- The rear wall of a survey drone's tailplane, which also carries both elevator halves.
- Datum: the middle of the span and the tailplane's chord plane, in mm.
- It closes the gap between the upper and lower skins. Their inner faces are 13.2 apart at its rear face, 1 ahead of the hinge line, and 14.6 apart at its front face, 7 ahead.
- The ribs end 7 ahead of the hinge line. The outermost ribs end at 662 either side.
- Six hinge pins, 4.8 across, are bonded in on the chord plane, at 52, 332 and 612 either side. They reach 14 ahead of the hinge line.
- Each elevator half pulls with up to 25 N, shared by its three hinges.
- Outdoor damp at the open rear edge. One per aircraft, 60 a year.

Long, slender and lightly loaded, this part suits straight-grained wood: spruce, laser-cut in one length of 1,324 mm and painted, because its rear face is open to the weather. One piece across the whole span keeps all six hinges in line.

It is 6 mm thick, which fills the space between the ribs' ends and the 1 mm gap at the hinge line. The height is 13.1 mm, so both skins can be bonded to it. That turns skins and spar into a closed box, which resists twisting far better than open skins would. The spar's edges are cut square while the skins spread forward, so the bond line grows from 0.07 mm at the rear face to 0.7 mm at the front, and takes a gap-filling adhesive.

The pin holes are 4.9 mm and lie on the chord plane, with about 4 mm of wood above and below. The 25 N comes to some 8 N a pin on average, but the middle one takes the most. Even all 25 N on one hole would press the wood with only about 1 MPa, so the wood is ample and the bond decides.

The model, in FreeCAD:

```python
"""Tail rear spar, drawn lying flat: x along the span from its middle, y up from the chord plane, z forward from the rear face."""

import FreeCAD as App
import Part
from FreeCAD import Vector

SIDES = (-1, 1)
GLUE = 0.07  # bond line between the spar and each skin, at the rear face
PLAY = 0.1  # of a tube, pin or tab in its hole
SKIN = 0.8
TRAILING = 1
ELEVATOR = (50, 14, 661, 265, (50, 330, 610))
ELEVATOR_X = 2
HINGE_GAP = 1
HINGE_D = 4.8
REAR_SPAR_T = 6
TAIL_CHORD, TAIL_THICK, TAIL_END = 185, 25, 662
ELEVATOR_HINGE_Y = TAIL_CHORD - ELEVATOR[0]


def foil_point(s, up, chord, thick, camber=0.0, inset=0.0):
    """A point (aft, high) of a NACA four-digit section; s runs from 0 at the nose to 1 at the trailing edge."""
    def at(v):
        body = 5 * thick * (0.2969 * v - 0.126 * v ** 2 - 0.3516 * v ** 4 + 0.2843 * v ** 6 - 0.1036 * v ** 8) + TRAILING / 2 * v * v
        return Vector(chord * v * v, 4 * camber * v * v * (1 - v * v) + up * body, 0)
    along = (at(s + 1e-4) - at(s - 1e-4)).normalize()
    return at(s) + Vector(along.y, -along.x, 0) * (up * inset)


def foil_run(station, y, up, inset=0.0):
    """How far along its run the section's upper or lower side reaches y."""
    _, nose, chord, thick, camber, _ = station
    a, b = 0.0, 1.0
    for _ in range(24):
        a, b = ((a + b) / 2, b) if nose + foil_point((a + b) / 2, up, chord, thick, camber, inset).x < y else (a, (a + b) / 2)
    return a


def foil_z(station, y, up, inset=0.0):
    """Height of the section's upper or lower side at y."""
    return station[5] + foil_point(foil_run(station, y, up, inset), up, *station[2:5], inset).y


def tail_station(x):
    return x, 0, TAIL_CHORD, TAIL_THICK, 0, 0


def rear_spar(heights, hinges):  # bonded to both skins, it closes the torsion box
    """heights: (place, lower edge, upper edge) along it."""
    outline = [Vector(x, low, 0) for x, low, _ in heights] + [Vector(x, top, 0) for x, _, top in reversed(heights)]
    plate = Part.Face(Part.makePolygon(outline + outline[:1])).extrude(Vector(0, 0, REAR_SPAR_T))
    holes = [Part.makeCylinder((HINGE_D + PLAY) / 2, REAR_SPAR_T + 2, Vector(x, 0, -1)) for x in hinges]
    return plate.cut(holes)


half = foil_z(tail_station(0), ELEVATOR_HINGE_Y - HINGE_GAP, 1, SKIN + GLUE)

result = rear_spar([(s * TAIL_END, -half, half) for s in SIDES], [s * (ELEVATOR_X + x) for s in SIDES for x in ELEVATOR[4]])
Part.show(result)
```
